- Centre of a walking toy's motor: takes the spring's drive, moves both legs and passes motion on to the speed regulator.
- Datum: the middle between two 0.5 mm plates with inner faces 13.2 mm apart; distances run toward the right plate. Bearing holes can suit the shaft.
- Driven by a 48-tooth wheel, module 0.4, its teeth shifted in by 0.4 module, 11.2 mm away, lying at 1.7 to 2.5 mm. Ratio 6:1.
- Drives an 8-tooth pinion, its teeth shifted out by 0.4 module, 8.8 mm away, lying at 1.75 to 4.75 mm. Ratio 4.5:1.
- Outside each plate it carries a plastic eccentric, 4.55 mm long. The two must stand exactly half a turn apart, stay on for good and run 0.15 mm clear of the plates.
- 8.3 N mm at about 120 rpm.
- 50,000 a year, with no setting by hand.

Shaft, pinion and wheel must never slip on each other, and the two ends must keep their angle. One zinc die casting settles all of that in the mould and replaces three pieces.

The ratios give an 8-tooth pinion and a 36-tooth wheel. The pinion is 2.4 mm wide and shifted out by 0.4 module, which thickens its roots. The wheel is 1.4 mm wide and stands 0.5 mm beside the driving wheel, since their discs overlap. Its web is thinned to 0.8 mm.

The journals are 2.2 mm. Shoulders 7.25 mm from the middle stop the eccentrics 0.15 mm off the plates. Beyond them the ends are 1.8 mm thick with a flat 0.55 mm from the axis, on opposite sides, which sets the half turn. The ends are spun over to 2.4 mm heads.

Even a 1.45 mm round inside the flatted end would see only 16 × 8.3/(π × 1.45³) = 14 MPa.

CAD program (FreeCAD, mm):

```python
"""Crankshaft. Cast in one with its pinion and the second wheel. The flats set the eccentrics half a turn apart and the shoulders their end play,
and its ends are spun over them. The origin is the middle between the plates, but +z runs toward the left plate, against the brief's distances."""

import FreeCAD as App
import Part
from FreeCAD import Vector
from math import acos, atan2, cos, degrees, pi, radians, sin, sqrt, tan


def polar(r, angle):
    return r * cos(radians(angle)), r * sin(radians(angle))


X, Z = Vector(1, 0, 0), Vector(0, 0, 1)
PLATE = 0.5  # motor, legs, arm plates, drum bracket
PLAY = 0.1  # of a pin in its punched hole
LEAD = 0.2  # lead-in of pins and bores
RIVET_H = 0.35
LEG_X = 7.35
LEG_Y = 0
LEG_L = 24.9
THROW = 1.5
GUIDE_RISE = 18
ROD_D = 2
FLANGE_H = 0.8
SOLE_L = 34
LEG_SWING = degrees(atan2(THROW, GUIDE_RISE))
CRANK_Z = LEG_L * cos(radians(LEG_SWING)) + SOLE_L / 2 * sin(radians(LEG_SWING))
ROD_Z = CRANK_Z + GUIDE_RISE
MOTOR_X = 6.6
MODULE, PRESSURE, SHIFT, GREAT_TEETH, SECOND_TEETH, PINION_TEETH = 0.4, 20, 0.4, 48, 36, 8
WHEEL_TOOTH = (-SHIFT, 1, 0.08)
PINION_TOOTH = (SHIFT, 0.8, 0.02)
ARBOR_WAY = 53
CRANK = Vector(LEG_Y, CRANK_Z, 0)
ROD = Vector(LEG_Y, ROD_Z, 0)
ARBOR = CRANK + Vector(*polar(MODULE * (GREAT_TEETH + PINION_TEETH) / 2, ARBOR_WAY), 0)
OUTER_X = MOTOR_X + PLATE
INNER_X = MOTOR_X - 0.15
CORE_D = 4
ARBOR_SLOT = 0.6
SPRING_T = 0.2
SPRING_R = 2.38
SPRING_HALVES = 34
SPRING_BEND_R = 0.9
INNER_HALVES, INNER_PITCH, OUTER_PITCH = 14, 0.33, 0.45  # let down, the outer turns open further than the inner ones
SECOND_X, SECOND_W, SECOND_WEB, SECOND_RIM_R, SECOND_BOSS_R, CRANK_PINION_W = -4.4, 1.4, 0.8, 5.8, 2.3, 2.4
CRANK_D = 2.2
CRANK_BODY_D = 2.4
CRANK_HUB_D = 3.2
CRANK_END_D = 1.8
CRANK_FLAT = 0.55
CRANK_HEAD_D = 2.4
RING_X = LEG_X + PLATE + 0.15  # where eccentric flanges and rings hold the legs
CAM_W = 3


def gear(teeth, shift, addendum, backlash, turn=0):
    """Involute teeth, the first of them centred at the angle turn."""
    pitch, alpha = MODULE * teeth / 2, radians(PRESSURE)
    base, root, tip = pitch * cos(alpha), pitch + MODULE * (shift - 1.25), pitch + MODULE * (shift + addendum)
    at_base = (pi / 2 + 2 * shift * tan(alpha)) / teeth - backlash / 2 / pitch + tan(alpha) - alpha
    flank = [(r, degrees(at_base - tan(acos(base / r)) + acos(base / r))) for r in (base, (base + tip) / 2, tip)]
    edges, step = [], 360 / teeth
    for middle in (turn + k * step for k in range(teeth)):
        rising = [Vector(*polar(r, middle - a), 0) for r, a in flank]
        falling = [Vector(*polar(r, middle + a), 0) for r, a in reversed(flank)]
        foot, heel, next_foot = [Vector(*polar(root, angle), 0) for angle in
                                 (middle - flank[0][1], middle + flank[0][1], middle + step - flank[0][1])]
        edges += [Part.LineSegment(foot, rising[0]).toShape(),
                  Part.Arc(*rising).toShape(),
                  Part.LineSegment(rising[-1], falling[0]).toShape(),
                  Part.Arc(*falling).toShape(),
                  Part.LineSegment(falling[-1], heel).toShape(),
                  Part.LineSegment(heel, next_foot).toShape()]
    return Part.Face(Part.Wire(edges))


def meshed(turn, way, teeth):
    """How a pinion stands, which lies in the direction way from a wheel that stands at turn."""
    return (way + 180 + 180 / PINION_TEETH - (turn - way) * teeth / PINION_TEETH) % (360 / PINION_TEETH)


def bearing_of(way):
    return degrees(atan2(way.y, way.x))


def wound(start, moves):
    """Where a strip that runs through moves (length, clockwise angle, radius) ends and heads."""
    here, way = Vector(*start, 0), X
    for length, angle, radius in moves:
        here = here + way * length
        if angle:
            centre = here + way.cross(Z) * (radius if angle > 0 else -radius)
            bend = App.Rotation(Z, -angle)
            here, way = centre + bend.multVec(here - centre), bend.multVec(way)
    return here, way


SPRING_COIL = [(0, 180, SPRING_R + (INNER_PITCH * min(k, INNER_HALVES) + OUTER_PITCH * max(k - INNER_HALVES, 0)) / 2)
               for k in range(SPRING_HALVES)]  # 580 long in 17 turns; tight on the core it has 22
SPRING_START = (0.2 - CORE_D / 2, (ARBOR_SLOT - SPRING_T) / 2)
KNEE_Y = SPRING_START[1] - SPRING_BEND_R
SPRING_KNEE = Vector(sqrt((SPRING_R - SPRING_BEND_R) ** 2 - KNEE_Y ** 2), KNEE_Y, 0)
SPRING_MOVES = [(SPRING_KNEE.x - SPRING_START[0], 90 - bearing_of(SPRING_KNEE), SPRING_BEND_R), *SPRING_COIL]
COIL_END, COIL_WAY = wound(SPRING_START, SPRING_MOVES)
EYE_R = (ROD_D + PLAY + SPRING_T) / 2
EYE_ASIDE = COIL_END + COIL_WAY.cross(Z) * EYE_R
EYE_RUN = sqrt((ROD - ARBOR).Length ** 2 - EYE_ASIDE.cross(COIL_WAY).Length ** 2) - EYE_ASIDE.dot(COIL_WAY)
ARBOR_TURN = bearing_of(ROD - ARBOR) - bearing_of(EYE_ASIDE + COIL_WAY * EYE_RUN)
SECOND_TURN = meshed(ARBOR_TURN, ARBOR_WAY + 180, GREAT_TEETH)
ECCENTRIC_X, CAM_X = OUTER_X + 0.15, RING_X + FLANGE_H
CRANK_END_X = CAM_X + CAM_W


def crank_end():
    """The section of the crankshaft's ends: its flat faces away from the throw, which lies toward +x."""
    r = CRANK_END_D / 2
    y = sqrt(r ** 2 - CRANK_FLAT ** 2)
    low, high = Vector(-CRANK_FLAT, -y, 0), Vector(-CRANK_FLAT, y, 0)
    return Part.Face(Part.Wire([Part.Arc(low, Vector(r, 0, 0), high).toShape(), Part.LineSegment(high, low).toShape()]))


wheel_x, pinion_x = SECOND_X + SECOND_W, SECOND_X + SECOND_W + CRANK_PINION_W
profile = [(0, -ECCENTRIC_X), (CRANK_D / 2, -ECCENTRIC_X), (CRANK_D / 2, -INNER_X + LEAD), (CRANK_HUB_D / 2, -INNER_X + LEAD), (CRANK_HUB_D / 2, SECOND_X),
           (CRANK_BODY_D / 2, SECOND_X), (CRANK_BODY_D / 2, pinion_x), (CRANK_D / 2, INNER_X - 1), (CRANK_D / 2, ECCENTRIC_X), (0, ECCENTRIC_X)]
points = [Vector(x, 0, z) for x, z in profile]
shaft = Part.Face(Part.makePolygon(points + points[:1])).revolve(Vector(0, 0, 0), Z, 360)

wheel = gear(SECOND_TEETH, *WHEEL_TOOTH, SECOND_TURN).extrude(Z * SECOND_W).translated(Z * SECOND_X)
web_top = Z * (SECOND_X + SECOND_WEB)
recess = Part.makeCylinder(SECOND_RIM_R, SECOND_W, web_top).cut(Part.makeCylinder(SECOND_BOSS_R, SECOND_W, web_top))
wheel = wheel.cut(recess)
pinion = gear(PINION_TEETH, *PINION_TOOTH, SECOND_TURN).extrude(Z * CRANK_PINION_W).translated(Z * wheel_x)

tenon = crank_end().extrude(Z * (CRANK_END_X - ECCENTRIC_X)).translated(Z * ECCENTRIC_X)
head = Part.makeCylinder(CRANK_HEAD_D / 2, RIVET_H, Z * CRANK_END_X)
rim = [e for e in head.Edges if e.CenterOfMass.z > CRANK_END_X + RIVET_H - 0.01]
head = head.makeChamfer(LEAD, rim)

# the throw lies toward -x at the upper end and toward +x at the lower one
ends = [part.rotated(Vector(0, 0, 0), axis, 180) for axis in (Z, X) for part in (tenon, head)]

result = shaft.multiFuse([wheel, pinion, *ends]).removeSplitter()
Part.show(result)
```
